Hinge pin for the lever of a pallet stopper.

- Two fixed ears with 10 mm holes. Their inner faces are 12.8 mm and their outer faces 22.5 mm from the middle.
- Between them swings a lever with two lined bushes, 10 mm inside and 7 mm long, each centred 8.9 mm from the middle.
- Load: 8.8 kN across the pin at worst, shared by both bushes.
- Motion: 20 degrees at every stop, up to 90 when the lever folds, 2 million times.
- It must go in from one side after the lever is in place, stay in without turning tools, and come out again for service.
- Dusty factory air, 5 to 60 °C, no regreasing.
- 1,500 pins a year.

Each bush puts 4.4 kN on the pin, 8.75 mm from the middle of its ear. That is 38.5 N m, or about 395 N/mm2 in a 10 mm section, so the pin must be hardened. Stainless 420 hardens and resists rust in dusty, ungreased joints.

It is cut from bright bar, grooved on the lathe, hardened and ground to 9.97 mm. The ground surface is the running surface for the bushes, and the fit lets the pin slide in by hand.

The pin is plain from end to end, so it can go in from either side. A groove near each end, 9.6 mm across and 1.1 wide, takes a standard 10 mm circlip. The grooves start 23.1 mm from the middle, 0.6 mm outside the ears. At 54 mm long the pin has 2.8 mm of metal beyond each groove. Chamfers of 0.8 mm lead it through ears and bushes.

The part in FreeCAD (millimetres):

```python
"""Pivot pin."""

import FreeCAD as App
import Part
from FreeCAD import Vector

CLEVIS_W = 45
PIVOT_D = 10
PIN_L = 54
PIVOT_CLIP_X = CLEVIS_W / 2 + 0.6
PIVOT_CLIP = (9.6, 1, 1.1)
PIVOT_GROUND = PIVOT_D - 0.03
PIVOT_GROOVES = [(PIVOT_CLIP[0], z, PIVOT_CLIP[2]) for z in (PIVOT_CLIP_X, -PIVOT_CLIP_X - PIVOT_CLIP[2])]


def groove_ring(groove, from_d):
    """The ring of a groove, from its floor out to the diameter from_d."""
    d, z, width = groove
    base = Vector(0, 0, z)
    return Part.makeCylinder(from_d / 2, width, base).cut(Part.makeCylinder(d / 2, width, base))


pin = Part.makeCylinder(PIVOT_GROUND / 2, PIN_L, Vector(0, 0, -PIN_L / 2))
pin = pin.makeChamfer(0.8, [e for e in pin.Edges if isinstance(e.Curve, Part.Circle)])
for groove in PIVOT_GROOVES:
    pin = pin.cut(groove_ring(groove, PIVOT_D))

result = pin
Part.show(result)
```
